Cabinet doors on a packing-hall machine have a flat 2 mm steel skin, 515 x 860 with 16 mm corner radii, which needs a stiff, closed-looking edge all round. The edge piece is welded to the skin's back, flush with its outline; with the door shut, that back is 18 mm from the cabinet wall, which must not be touched. Hinge knuckles begin 3.7 mm inside one long edge, up to 32 mm above and below points 300 mm from mid-height, and at 100 degrees of opening this edge also stops the door against the hinge; 1200 are needed a year.

Folding the skin into a pan would leave open corners to fill and grind to a 16 mm radius. A separate hoop of flat bar gives the round corners directly. I bend 15 x 2 S235 bar the easy way, to 14 mm inside radius, seven times its thickness. S235 welds to the steel skin without trouble.

The 15 mm height leaves 3 mm to the cabinet wall. At 2 mm thick, the hoop clears the hinge knuckles by 1.7 mm. Standing on edge behind the skin, it stiffens the door along all four sides.

One bar of about 2.7 m makes the whole hoop. Its ends meet with a 1 mm gap halfway up the hinge side, on a straight run and away from both hinges, where the joint is easy to weld and grind.

CAD program (build123d, mm):

```python
"""Door rim."""

import math
from functools import cache
from build123d import *

class Sizes:
    """A named list of sizes."""

    def __init__(self, **sizes):
        self.__dict__.update(sizes)


SHEET = 2
DOOR = Sizes(w=515, h=860, deep=20, rim=15, corner=16, gap=76, z=600, lock=(44, 315), pull=(58, 34, 88), hinges=(-300, 300))


def rounded(corners, r):
    with BuildSketch() as outline:
        Polygon(*corners, align=None)
        if r:
            fillet(outline.vertices(), r)
    return outline.sketch


def inset(corners, by):
    """The corners of an anticlockwise outline, with each side moved in."""
    points, moved = [Vector(c) for c in corners], []
    for before, here, after in zip(points[-1:] + points, points, points[1:] + points[:1]):
        a, b = [Vector(-v.Y, v.X).normalized() for v in (here - before, after - here)]
        corner = here + (a + b) * (by / (1 + a.dot(b)))
        moved.append((corner.X, corner.Y))
    return moved


def door_outline():
    """x from the hinge edge, y from half height."""
    return [(0, -DOOR.h / 2), (DOOR.w, -DOOR.h / 2), (DOOR.w, DOOR.h / 2), (0, DOOR.h / 2)]


RIM_GAP = 1


def rim(corners, high):
    """The ends of the bar meet in the middle of the last side."""
    with BuildPart() as hoop:
        with BuildSketch():
            add(rounded(corners, DOOR.corner))
            add(rounded(inset(corners, SHEET), DOOR.corner - SHEET), mode=Mode.SUBTRACT)
            (x0, y0), (x1, y1) = corners[-1], corners[0]
            with Locations(Pos((x0 + x1) / 2, (y0 + y1) / 2) * Rot(0, 0, math.degrees(math.atan2(y1 - y0, x1 - x0)))):
                Rectangle(RIM_GAP, 10, mode=Mode.SUBTRACT)
        extrude(amount=high / 2, both=True)
    return hoop.part


@cache
def make_door_rim():
    return rim(door_outline(), DOOR.rim)


result = make_door_rim()
```
